Under a brick clamp's fourteen row beams, cross pieces carry the rods on which its fingers slide. This one stands at each end and must also keep the rods from walking out.

Heights are measured down from the beams' underside; rows are 53 mm apart.
- Per row, two guide rods of 16 mm, at 22 and 86 mm. Fingers drag a rod lengthways with up to 115 N.
- Per row, an 8 mm pull rod passes right through at 56 mm and must not rub.
- M6 screws come down through the beams of rows 1, 6, 9 and 14 and reach 8 mm below them.
- The rods must be removable for service.

It counts against the robot's payload. 400 a year.

One bar across all fourteen rows holds every rod at the right pitch. It is 742 mm long, 14 x 53, and sawn from 16 x 100 mm flat bar in 6061-T6, which keeps it to about 3 kg.

The 28 guide holes are 16.1 mm across, flat-bottomed and 9 mm deep. The 7 mm left behind them stops the rods, so no clips or screws are needed. Once the pull rods on its side are drawn and the way beyond it is clear, taking this one piece off frees all 28 guide rods. The flat floors are milled, since a drill's point would leave no square stop.

The pull rods pass through 10 mm holes with 1 mm of room all round. At 100 mm high the bar leaves 6 mm under the lowest holes. Four M6 threads in its top edge take the beam screws and open into guide holes 14 mm down.

The model, in CadQuery:

```python
"""End hanger. The origin is the bar's middle: the beams' underside is at z = 50, and the guide holes open toward -y."""

import cadquery as cq

ROWS = 14
ROW_PITCH = 53
BEAM_H = 80
ADAPTER_T, TOP_TUBE, RISER_H, CROSS_TUBE = 20, 60, 80, 50
BEAM_TOP = -(ADAPTER_T + TOP_TUBE + RISER_H + CROSS_TUBE)
BEAM_UNDER = BEAM_TOP - BEAM_H
GUIDE_Z = BEAM_UNDER - 22
PULL_Z = BEAM_UNDER - 56
STEADY_Z = BEAM_UNDER - 86  # a second guide rod keeps each jaw from turning
GUIDE_D = 16
HANGER_T = 16
HANGER_H = 100

ROW_X = [(k - (ROWS - 1) / 2) * ROW_PITCH for k in range(ROWS)]
HANGER_X = [ROW_X[k] for k in (0, 5, 8, 13)]
PULL_ROD_D = 8
GUIDE_HOLES = [(x, z - BEAM_UNDER + HANGER_H / 2) for x in ROW_X for z in (GUIDE_Z, STEADY_Z)]
GUIDE_SINK = 9

result = (
    cq.Workplane("XY")
    .box(ROWS * ROW_PITCH, HANGER_T, HANGER_H)  # sawn stock along x, centred
    # guide holes: its blind holes keep the guide rods in
    .faces("<Y").workplane(origin=(0, 0, 0))
    .pushPoints(GUIDE_HOLES)
    .hole(GUIDE_D + 0.1, GUIDE_SINK)
    # pull rod holes
    .faces("<Y").workplane(origin=(0, 0, 0))
    .pushPoints([(x, PULL_Z - BEAM_UNDER + HANGER_H / 2) for x in ROW_X])
    .hole(PULL_ROD_D + 2)
    # beam screws
    .faces(">Z").workplane(origin=(0, 0, 0))
    .pushPoints([(x, 0) for x in HANGER_X])
    .hole(6, 15)
)
```
